In a pipette head, eight piston heads and a rubber cushion slide into a channel in the front of a moving bar. This part closes the channel so that they cannot creep out. No working force acts outward; the pistons are driven up and down.

Measure from the middle of the bar's lower edge, on its front face. The bar is 70 mm long. The channel is open from z 1.5 to 3.8 mm, x −34 to +34, and the Ø4.6 heads lie flush with the face. Two bosses at x ±18, z 6.3 take 2.2 mm screws with heads Ø4.2 and 1.8 mm high.

Space is short: the case's wall is 2.5 mm in front of the face, its ends are at x ±36, and at the bottom of the stroke a fixed rib comes level with z 0, only 0.25 mm in front of the face.

The head is autoclaved at 121 °C. Output is 5,000 a year.

Thickness decides this part. The screw heads take 1.8 of the 2.5 mm in front of the bar, so sheet of 0.4 mm leaves 0.3 mm to the case. A moulded strip of 1.5 mm would not fit. Stainless 304 stands the steam, and a flat blank with two holes comes off a compound die in one stroke.

The strip runs from z 0.3 to 4.5 and is as long as the bar. It therefore overlaps the channel by 1.2 mm below, 0.7 mm above and 1 mm at each end. Its lower edge stops at 0.3 mm because the sheet is thicker than the 0.25 mm gap to the fixed rib, and could strike it if it reached the bar's edge.

Two ears, 5 mm wide, rise to the screws and support their Ø4.2 heads. The Ø2.4 holes keep 1.3 mm of metal to the edge, over three times the thickness, so piercing does not bulge it. Corners are rounded to 0.8 mm.

The model, in build123d:

```python
"""Piston retainer, drawn lying flat: the bar's z runs along Y here, and the thickness along +Z, away from the bar's front face."""

from build123d import *

CLEAR = 2.4
BAR_LENGTH = 70
BAR_SCREW = (18, 6.3)
RETAINER, RETAINER_LOW, RETAINER_TOP, RETAINER_EAR, RETAINER_CORNER = 0.4, 0.3, 4.5, 5, 0.8


def span(width, low, top, x=0):
    """A front-view rectangle between two heights."""
    with Locations((x, (low + top) / 2)):
        Rectangle(width, top - low)


x, z = BAR_SCREW
with BuildPart() as retainer:
    with BuildSketch() as outline:
        span(BAR_LENGTH, RETAINER_LOW, RETAINER_TOP)
        for side in (-1, 1):
            span(RETAINER_EAR, RETAINER_LOW, z + RETAINER_EAR / 2, side * x)
        fillet(outline.vertices(), RETAINER_CORNER)
        with Locations((-x, z), (x, z)):
            Circle(CLEAR / 2, mode=Mode.SUBTRACT)
    extrude(amount=RETAINER)

result = retainer.part
```
